- Closes the front of a mixer's drive: it holds four shaft bearings in place, carries their seals and meets the housing's front panel.
- Datum: the frame plate's upright front face; x across, z up from the middle of the shaft group.
- Shafts at (-22.3, 84.4), (22.3, 59.6), (-22.3, -59.6) and (22.3, -84.4) mm. Bearings, 42 mm outside, end flush with the datum. A circlip on each shaft stands 1.2 mm out, 27 mm across its lugs.
- Seals 19 x 30 x 7 mm, to be wiped and changed from outside.
- Frame: 4 mm dowels at (42, -103) and (-42, 103); M6 screw places at (-42, -103), (42, -41), (-42, 41) and (42, 103).
- Front panel: inner face 21.2 mm ahead of the datum at z = 0, leaning back 3° towards the top. The outer skin is 3 mm further out. It has 39 mm holes round the shafts (37.5 mm in its loose outer plate) and M4 screw places at x = ±42, at 0 and ±121 mm along the slope. A foam gasket goes between, pressed to 0.8 mm.
- The welded panel varies by about a millimetre. Wet wiping outside. 40 a year.

One face must stand upright on the frame and the other lean with the panel. So the plate is a wedge, 27 mm thick at the bottom and 14 mm at the top. I mill it from 6061, with the front cut on an angle plate, then tumble and anodise it.

Four 36 mm collars pass through the panel and bring the seals out to the skin. In the 39 mm holes they have 1.5 mm all round for the panel's scatter. Behind each seal a 35 mm pocket clears the circlip, and its rim still covers the 42 mm bearing and holds it in. The thinnest web between seal and pocket is 3.7 mm.

The lower dowel has a round hole. The upper one has a 5 x 4.03 mm slot that points at the first, so it stops rotation but takes up error in their distance. Round pads, 0.8 mm proud, meet the panel at its six screws and set how far the foam is pressed. A window of 70 x 64 mm opens the middle.

The part in FreeCAD (millimetres):

```python
"""Seal plate. Retains the front bearings and bears on the leaning front panel. Its collars bring the four lip seals out to the skin, where they are wiped and changed.
The part's back lies at z = 0 on the frame, with its origin in the middle of the shaft group, y up and z to the front.
Its places are first worked out in the mixer's axes: x right, y to the rear, z up from the bench."""

import math
import FreeCAD as App
import Part
from FreeCAD import Vector

SHEET = 1.5
LEAN = 3                            # sides, front and back lean inward
FACE_Z = 190                        # where the front face crosses y = 0
BAG_X = -50                         # middle of the shaft group, across the mixer
PAIR_Z, PAIR_PITCH = 257, 144
MODULE = 1.5
TEETH = 34
GEAR_CENTRES = MODULE * TEETH
STAGGER = 2.75 * 360 / TEETH        # the left shaft of each pair stands higher; at this angle four like gears mesh on their keys
SEAL_D, SEAL_W = 30, 7                                             # DIN 3760
SEAL_COLLAR, SEAL_SHOULDER, CLIP_ROOM = 36, 24, (35, 10)
PLAY = 0.03
LEAD_IN = 0.5
FRAME_Y = 30
PLATE_R = 8
POST_X = 42
POST_Z = 31
DOWEL_D = 4
DOWEL_DEPTH = 7
DOWEL_SLOT = (5, DOWEL_D + PLAY)    # the lower dowel locates the seal plate; the upper one, in a slot, only keeps it from turning
MID_WINDOW = (70, 64)
WINDOW_R = 12
SEAL_PLATE_WIDTH, SEAL_PLATE_Z, FACE_SCREW_PITCH, SEAL_SCREW_SEAT = 104, (200, 458), 121, 7
FACE_GASKET_SET = 0.8
FACE_PAD = 9
COARSE = {3: 0.5, 4: 0.7, 5: 0.8, 6: 1, 8: 1.25}
CLEARANCE = {3: 3.4, 4: 4.5, 5: 5.5, 6: 6.6, 8: 9}
X_AXIS, Z_AXIS = Vector(1, 0, 0), Vector(0, 0, 1)


def polar(r, angle):
    return Vector(r * math.cos(math.radians(angle)), r * math.sin(math.radians(angle)), 0)


def heading(v):
    return math.degrees(math.atan2(v.y, v.x))


def face_y(z, inset=0):
    return (z - FACE_Z) * math.tan(math.radians(LEAN)) + inset / math.cos(math.radians(LEAN))


def toward_front(at, y):
    """A place on an axis along y: local z points to the front."""
    return App.Placement(Vector(at.x, y, at.y), App.Rotation(X_AXIS, 90))


def skin_plane(point, angle):
    """The outer face of a flat of the front panel, through a point of its side view."""
    return App.Placement(Vector(0, point.x, point.y), App.Rotation(X_AXIS, angle))


FACE_PLANE = skin_plane(Vector(0, FACE_Z, 0), 90 - LEAN)


def on(plane, point):
    local = plane.inverse().multVec(point)
    return local.x, local.y


PAIRS = [Vector(BAG_X, PAIR_Z + k * PAIR_PITCH, 0) for k in (0, 1)]
PIVOTS = [p + polar(side * GEAR_CENTRES / 2, -STAGGER) for p in PAIRS for side in (-1, 1)]
FRAME_POSTS = [p + Vector(side * POST_X, side * POST_Z, 0) for p in PAIRS for side in (-1, 1)]
DOWELS = [PAIRS[0] + Vector(POST_X, -POST_Z, 0), PAIRS[1] + Vector(-POST_X, POST_Z, 0)]
SEAL_PLATE_MID = Vector(BAG_X, sum(SEAL_PLATE_Z) / 2, 0)
FACE_SCREWS = [(BAG_X + side * POST_X, SEAL_PLATE_MID.y - FACE_Z + k * FACE_SCREW_PITCH) for k in (-1, 0, 1) for side in (-1, 1)]
FACE_HOLES = [on(FACE_PLANE, Vector(p.x, face_y(p.y), p.y)) for p in PIVOTS]

SEAL_PLACE = toward_front(SEAL_PLATE_MID, FRAME_Y)
SEAL_FACE = SEAL_PLACE.inverse() * FACE_PLANE * App.Placement(Vector(0, 0, -SHEET - FACE_GASKET_SET), App.Rotation())
SEAL_PLATE_T = FRAME_Y - face_y(SEAL_PLATE_Z[0], SHEET + FACE_GASKET_SET)
SEAL_TOPS = [round(FRAME_Y - face_y(p.y - SEAL_COLLAR / 2, -SHEET), 1) for p in PIVOTS]      # each collar is flush with the face plate at its lower edge


def face_cylinder(radius, bottom, top, x, y):
    """A cylinder square to the seal face, between two heights over it."""
    return Part.makeCylinder(radius, top - bottom, SEAL_FACE.multVec(Vector(x, y, bottom)), SEAL_FACE.Rotation.multVec(Z_AXIS))


def tapped_hole(size, depth, x, y):
    """A blind thread, with its core drilled three pitches deeper."""
    top = FACE_GASKET_SET
    core = round(size - COARSE[size], 1)
    return [face_cylinder(size / 2, top - depth, top, x, y),
            face_cylinder(core / 2, top - depth - 3 * COARSE[size], top, x, y)]


def seat(diameter, depth, mouth, way):
    """A fitting bore with its lead-in."""
    lead_in = Part.makeCone(diameter / 2 + LEAD_IN, diameter / 2, LEAD_IN, mouth, way)
    bore = Part.makeCylinder(diameter / 2, depth - LEAD_IN, mouth + way * LEAD_IN, way)
    return bore.fuse(lead_in)


def in_seal_plate(points, z=0):
    return [Vector(p.x - SEAL_PLATE_MID.x, p.y - SEAL_PLATE_MID.y, z) for p in points]


def rounded_block(width, length, radius, height):
    block = Part.makeBox(width, length, height, Vector(-width / 2, -length / 2, 0))
    return block.makeFillet(radius, [e for e in block.Edges if e.BoundBox.ZLength > height / 2])


def dowel_slot():
    """It points at the other dowel, and so takes up the scatter of their distance."""
    length, width = DOWEL_SLOT
    r = width / 2
    a = length / 2 - r
    outline = Part.Wire([
        Part.LineSegment(Vector(-a, -r, 0), Vector(a, -r, 0)).toShape(),
        Part.Arc(Vector(a, -r, 0), Vector(a + r, 0, 0), Vector(a, r, 0)).toShape(),
        Part.LineSegment(Vector(a, r, 0), Vector(-a, r, 0)).toShape(),
        Part.Arc(Vector(-a, r, 0), Vector(-a - r, 0, 0), Vector(-a, -r, 0)).toShape(),
    ])
    slot = Part.Face(outline).extrude(Vector(0, 0, DOWEL_DEPTH))
    slot.rotate(Vector(0, 0, 0), Z_AXIS, heading(DOWELS[1] - DOWELS[0]))
    slot.translate(in_seal_plate(DOWELS)[1])
    return slot


plate_length = SEAL_PLATE_Z[1] - SEAL_PLATE_Z[0]
plate = rounded_block(SEAL_PLATE_WIDTH, plate_length, PLATE_R, SEAL_PLATE_T + 1)
plate = plate.cut(rounded_block(*MID_WINDOW, WINDOW_R, SEAL_PLATE_T + 1))
front = Part.makeBox(2 * SEAL_PLATE_WIDTH, 2 * plate_length, SEAL_PLATE_T, Vector(BAG_X - SEAL_PLATE_WIDTH, 0, 0))
plate = plate.cut(front.transformed(SEAL_FACE.toMatrix()))

pads = [face_cylinder(FACE_PAD / 2, -FACE_GASKET_SET, FACE_GASKET_SET, x, y) for x, y in FACE_SCREWS]
collars = [face_cylinder(SEAL_COLLAR / 2, -SEAL_W, SEAL_W, x, y) for x, y in FACE_HOLES]
plate = plate.multiFuse(pads + collars).removeSplitter()

seal_places = in_seal_plate(PIVOTS)
plate = plate.cut([Part.makeCylinder(SEAL_COLLAR / 2 + 1, SEAL_W, p + Vector(0, 0, top)) for p, top in zip(seal_places, SEAL_TOPS)])
for p, top in zip(seal_places, SEAL_TOPS):
    plate = plate.cut(seat(SEAL_D, SEAL_W, p + Vector(0, 0, top), Vector(0, 0, -1)))
    plate = plate.cut(Part.makeCylinder(CLIP_ROOM[0] / 2, CLIP_ROOM[1], p))
    plate = plate.cut(Part.makeCylinder(SEAL_SHOULDER / 2, top, p))

dowel, slot_mid = in_seal_plate(DOWELS)
plate = plate.cut(seat(DOWEL_D, DOWEL_DEPTH, dowel, Z_AXIS))
plate = plate.cut(dowel_slot()).removeSplitter()
slot_edges = [e for e in plate.Edges
              if abs(e.CenterOfMass.z) < 1e-3 and (e.CenterOfMass - slot_mid).Length < DOWEL_SLOT[0]]
plate = plate.makeChamfer(LEAD_IN, slot_edges)

for p in in_seal_plate(FRAME_POSTS):
    plate = plate.cut(Part.makeCylinder(CLEARANCE[6] / 2, SEAL_PLATE_T, p))
    plate = plate.cut(Part.makeCylinder(11 / 2, SEAL_PLATE_T, p + Vector(0, 0, SEAL_SCREW_SEAT)))
for x, y in FACE_SCREWS:
    for hole in tapped_hole(4, 10, x, y):
        plate = plate.cut(hole)

result = plate.removeSplitter()
Part.show(result)
```
